On a small hand loom, nuts on M6 threaded rods press against the inner faces of two plastic bars. This ring goes between nut and bar.

- Rod: 6 mm over the thread crests. The ring must slide along it freely.
- Bar: flat face with a 6.3 mm hole. The face stops at a straight edge 5.2 mm above the rod's axis; beyond the edge the surface lies 0.3 mm further back.
- Nut: flat face, 11.6 mm across on the fixed bar and 14 mm on the moving one, where the nut is turned by hand under load.
- Load: up to about 770 N on the fixed bar; on the moving one 160 N while turning and up to 1,200 N once locked.
- Dry, indoor use. 400 a year from a printing workshop.

A nut turning straight on the bar would overhang the edge 5.2 mm above the axis. A flat ring bridges that edge and gives the nut an even face to turn on.

It is PLA, printed flat and solid. The 14 mm outside diameter matches the larger nut face. The 6.6 mm bore leaves 0.3 mm a side over the thread crests, so the ring slides without catching.

Under the smaller nut the loaded ring runs from 6.6 to 11.6 mm, about 71 mm², and 770 N gives 11 MPa in compression. Under the larger nut, 1,200 N gives about the same. The thickness is 1.6 mm, a whole number of 0.2 mm layers. One shape serves all four places.

The part in CadQuery (millimetres):

```python
"""Washer."""

import cadquery as cq

WASHER_D, WASHER_BORE, WASHER_THICK = 14, 6.6, 1.6

result = (
    cq.Workplane("XY")
    .circle(WASHER_D / 2)
    .circle(WASHER_BORE / 2)
    .extrude(WASHER_THICK)
)
```
